Between a plastic knob and a steel valve stem, this part carries up to 0.6 N·m of hand torque. Taking its rear face as datum, the 3.95 mm stem enters there and ends 6.2 mm forward, with a flat 1.5 mm from its axis running from 0.7 mm to that end; an M3 x 5 cup-point screw, tightened to 0.6 N·m, is to lock on the flat. A spring of 10 mm inside and 12 mm outside diameter presses on the rear face with up to 21 N. The knob's plastic surrounds the part out to about 20 mm diameter, and a cover disc lies across the front at 6.5 mm. Annual quantity: 10,000.

Plastic alone would not hold a tight M3 thread, so this is turned brass, C360. At 12.5 mm diameter the rear face seats the whole spring. The wall beside the 4 mm bore is then 4.25 mm, over eight turns of M3 thread.

Tightened to 0.6 N·m, the screw presses with about 1000 N. On the 0.7 mm radius of its cup that resists about 0.7 N·m, a little more than the 0.6 N·m that the hand gives; friction of the stem against the bore adds to it.

The screw's hole is 2.5 mm from the rear, where the cup lands fully on the flat. It is drilled and tapped only after the knob has been moulded on, so no plastic gets into the thread.

The outside is knurled against turning. A groove 0.9 mm wide and 0.5 mm deep, starting 4.9 mm from the rear, fills with plastic and stops the insert from pulling out. The length of 6.5 mm brings the front flush under the disc.

The part in CadQuery (millimetres):

```python
"""Knob insert."""

import cadquery as cq

KNOB_FRONT = 7.5
DISC_SEAT_DEPTH = 1
INSERT_D, INSERT_L, INSERT_BORE = 12.5, KNOB_FRONT - DISC_SEAT_DEPTH, 4  # knurled
LOCK_Z, LOCK_D, LOCK_W = 4.9, 11.5, 0.9  # groove that the plastic fills
SCREW_Z = 2.5
SCREW_D = 3
SCREW_TAP = 6


def half_section(*outline):
    """Sketch of a turned outline, given as (diameter, z) corners."""
    return cq.Workplane("XZ").polyline([(d / 2, z) for d, z in outline]).close()


def make_insert_blank():
    return half_section(
        (INSERT_BORE, 0), (INSERT_D, 0), (INSERT_D, LOCK_Z), (LOCK_D, LOCK_Z),
        (LOCK_D, LOCK_Z + LOCK_W), (INSERT_D, LOCK_Z + LOCK_W),
        (INSERT_D, INSERT_L), (INSERT_BORE, INSERT_L),
    ).revolve(360, (0, 0, 0), (0, 1, 0))


screw_hole = (
    cq.Workplane("ZY", origin=(-INSERT_D / 2, 0, SCREW_Z))
    .circle(SCREW_D / 2)
    .extrude(-SCREW_TAP)
)

result = make_insert_blank().cut(screw_hole)
```
